Under a soldering robot's spindle, the iron and its air slide must lean to a set angle while the tip stays on the spindle axis. This part holds them. Coordinates: x and y from that axis, y to the rear, z up from the set-down tip, angles from +x toward +z, iron upright.

Behind it, at y 32, is a fixed arc bracket with a slot 5.03 mm wide on a 169 mm radius about the tip, from 87 to 116.5 degrees. At least 15 degrees of lean is needed, clamped by hand screws or keys from behind.

In front, at y 27, sits the air slide's body, x −14 to 17, z 124 to 184, with M3 threads at x −9 and 12, z 130 and 146. A return spring pulls down with up to 15 N on a pin at (21, 180), which has an M3 thread. A cleaning nozzle's block is centred at (31, 112), turned 25 degrees with its +x end down, and has two M2.5 threads on that slope, 7 mm each side of the centre and so 14 mm apart.

The tip runs at 450 °C below. Annual need: 200.

Bracket and air slide leave 5 mm between them, so the carrier is a flat plate of that thickness, milled from 6061-T6 and black anodised.

Two 5 mm pins pressed into it run in the arc slot. They stand 8 degrees apart, which leaves 21.5 of the slot's 29.5 degrees for leaning. Two pins are needed: with one, the plate could swing about it and the tip would leave the axis. Between them, two M4 threads take the clamping screws from behind.

The plate is 31 mm wide behind the air slide and widens to the left at the top, where the outer pin needs metal. A small ear at the upper right holds the spring's pin in an M3 thread. An arm lower down, reaching x 43, carries the nozzle block, with its two holes on the 25-degree line.

Air slide and nozzle are screwed on through clearance holes from behind. Inner corners have a 4.5 mm radius for the cutter.

CAD program (build123d, mm):

```python
"""Iron carrier, drawn with the iron upright. z = 0 lies 236 above the set-down tip, which is at WORK_Z."""

from math import cos, radians, sin
from build123d import *

CLEAR = {2: 2.4, 2.5: 2.9, 3: 3.4, 4: 4.5, 5: 5.5, 6: 6.6, 8: 9}                       # ISO 273
DOWEL_PRESS = -0.02
WAY = {"+X": (1, 0, 0), "-X": (-1, 0, 0), "+Y": (0, 1, 0), "-Y": (0, -1, 0), "+Z": (0, 0, 1), "-Z": (0, 0, -1)}
HANGING = (Align.CENTER, Align.CENTER, Align.MAX)
CUT = Mode.SUBTRACT


def grid(us, vs):
    return [(u, v) for u in us for v in vs]


def both(half, middle=0):
    return (middle - half, middle + half)


def polar(radius, angle, u=0, v=0):
    return (u + radius * cos(radians(angle)), v + radius * sin(radians(angle)))


def on(face, level, points):
    """Places on the face that looks along "+X", "-Z" ...; points give the other two coordinates in the order x, y, z."""
    k = "XYZ".index(face[1])
    return [Location(Plane((*p[:k], level, *p[k:2]), z_dir=WAY[face])) for p in points]


def sweep_along(axis, start, end, sketch, mode):
    plane = {"X": Plane.YZ.offset(start), "Y": Plane.XZ.offset(-start), "Z": Plane.XY.offset(start)}[axis]
    extrude(plane * sketch, amount=end - start, dir=WAY["+" + axis], mode=mode)


def outline(points):
    """A polygon; a third number rounds that corner."""
    flat = [p[:2] for p in points]
    clockwise = sum(a[0] * b[1] - a[1] * b[0] for a, b in zip(flat, flat[1:] + flat[:1])) < 0
    with BuildSketch() as sketch:
        Polygon(*(flat[::-1] if clockwise else flat), align=None)
        for radius in sorted({p[2] for p in points if len(p) > 2 and p[2]}):
            fillet([sketch.vertices().sort_by_distance(p[:2])[0] for p in points if p[2:] == (radius,)], radius)
    return sketch.sketch


def prism(axis, start, end, points, mode=Mode.ADD):
    sweep_along(axis, start, end, outline(points), mode)


def hole(places, d, depth):
    with Locations(*places):
        Cylinder(d / 2, depth, align=HANGING, mode=CUT)


TIP_Z = -208
WORK_Z = TIP_Z - 28                                    # the tip, set down on the joint
ARC_SLOT = 169
SLOT_ANGLES = (87, 116.5)
TILT_PINS, TILT_SCREWS = ([polar(ARC_SLOT, SLOT_ANGLES[0] + a, 0, WORK_Z) for a in pair] for pair in ((0, 8), (2.4, 5.6)))
CARRIER_Y, CARRIER_BOTTOM = (27, 32), -146
AIR_X = (-14, 17)
AIR_Z = (-112, -52)
AIR_SCREWS = grid((-9, 12), (-90, -106))
IRON_SPRING = dict(wire=0.8, outer=8, active_coils=41.25, free_length=47, fitted_length=74.8)      # 7.5 N raised, 15 N set down; the iron weighs 2.5 N, 5.4 N with its payload
IRON_SPRING_AT, SPRING_PIN_D = (21, 6, -128.4), 4
HOOK_REACH = (SPRING_PIN_D + IRON_SPRING["wire"]) / 2
SPRING_PINS = (IRON_SPRING_AT[2] + HOOK_REACH, IRON_SPRING_AT[2] + IRON_SPRING["fitted_length"] - HOOK_REACH)
BLOW_AT, BLOW_Y, BLOW_TILT = (31, -124), 20, 25
BLOW = Pos(BLOW_AT[0], BLOW_Y, BLOW_AT[1]) * Rot(0, BLOW_TILT, 0)
BLOW_SCREWS = grid(both(7), [0])

thick, (x, z), (left, edge), top = CARRIER_Y[1] - CARRIER_Y[0], BLOW_AT, AIR_X, AIR_Z[1]
ear, wide = IRON_SPRING_AT[0] + 4.5, left - 5.5
with BuildPart() as carrier:
    prism("Y", *CARRIER_Y, [(wide, top, 2), (ear, top, 2), (ear, top - 9, 2), (edge, top - 9, 4.5), (edge, z + 10, 4.5), (x + 12, z + 10, 2), (x + 12, z - 9, 2), (edge, z - 9, 4.5),
                            (edge, CARRIER_BOTTOM, 2), (left, CARRIER_BOTTOM, 2), (left, top - 34, 4.5), (wide, top - 22, 2)])
    hole(on("+Y", CARRIER_Y[1], TILT_SCREWS), 4, thick)
    hole(on("+Y", CARRIER_Y[1], TILT_PINS), 5 + DOWEL_PRESS, thick)
    hole(on("+Y", CARRIER_Y[1], [(IRON_SPRING_AT[0], SPRING_PINS[1])]), 3, thick)
    hole(on("+Y", CARRIER_Y[1], AIR_SCREWS), CLEAR[3], thick)
    hole([BLOW * place for place in on("+Y", CARRIER_Y[1] - BLOW_Y, BLOW_SCREWS)], CLEAR[2.5], thick)

result = carrier.part
```
